A robot's base has a sloping cast face with a cable opening, closed by a flat connector panel. This part keeps grinding dust and weld spatter out of the joint between them.

- Opening: 80 × 150 mm, corners R10, as cast. Its centre is the datum.
- Panel: 116 × 190 mm, corners R8, on the same centre.
- Six M5 screws at x = ±49 and y = −84, 0 and +84 mm.
- Round each screw a metal spacer, 8 mm in outside diameter, holds panel and casting 2 mm apart.
- The cast face isn't machined, so the seal must follow its unevenness.
- It comes off with the panel for service and goes back.
- 300 a year.

The gap is fixed at 2 mm and one side is a raw casting, so the seal has to be soft and well compressed. I take closed-cell foam 3 mm thick: the spacers let it be squeezed by a third, and the screws can't crush it further. Solid rubber squeezed that far would push hard enough to bow the panel between its screws.

The outline follows the panel, 116 × 190 mm with R8 corners, and the window follows the opening. That leaves a rim 18 mm wide at the sides and 20 mm at the ends. The six holes are 8.5 mm, to pass the 8 mm spacers freely. At the sides, 4.75 mm of foam remains on both sides of each hole, so the sealing line runs round it unbroken.

The piece is laser-cut from sheet, which needs no tool at 300 a year.

CAD program (CadQuery, mm):

```python
"""Panel gasket."""

import cadquery as cq


def grid(xs, ys):
    return [(x, y) for x in xs for y in ys]


PANEL, PANEL_WINDOW, PANEL_SCREWS = (116, 190, 4), (80, 150), grid((-49, 49), (-84, 0, 84))
PANEL_GASKET, PANEL_SPACER = 3, (5.3, 8, 2)  # the spacers (bore, outside, length) let the foam be squeezed by a third


def centred(width, height, radius, thickness):
    """A flat piece with rounded corners, standing on the XY plane."""
    return (
        cq.Workplane("XY")
        .rect(width, height)
        .extrude(thickness)
        .edges("|Z")
        .fillet(radius)
    )


gasket = (
    centred(*PANEL[:2], 8, PANEL_GASKET)
    .cut(cq.Workplane("XY").pushPoints(PANEL_SCREWS).circle((PANEL_SPACER[1] + 0.5) / 2).extrude(PANEL_GASKET))
    .cut(centred(*PANEL_WINDOW, 10, PANEL_GASKET))
)

result = gasket
```
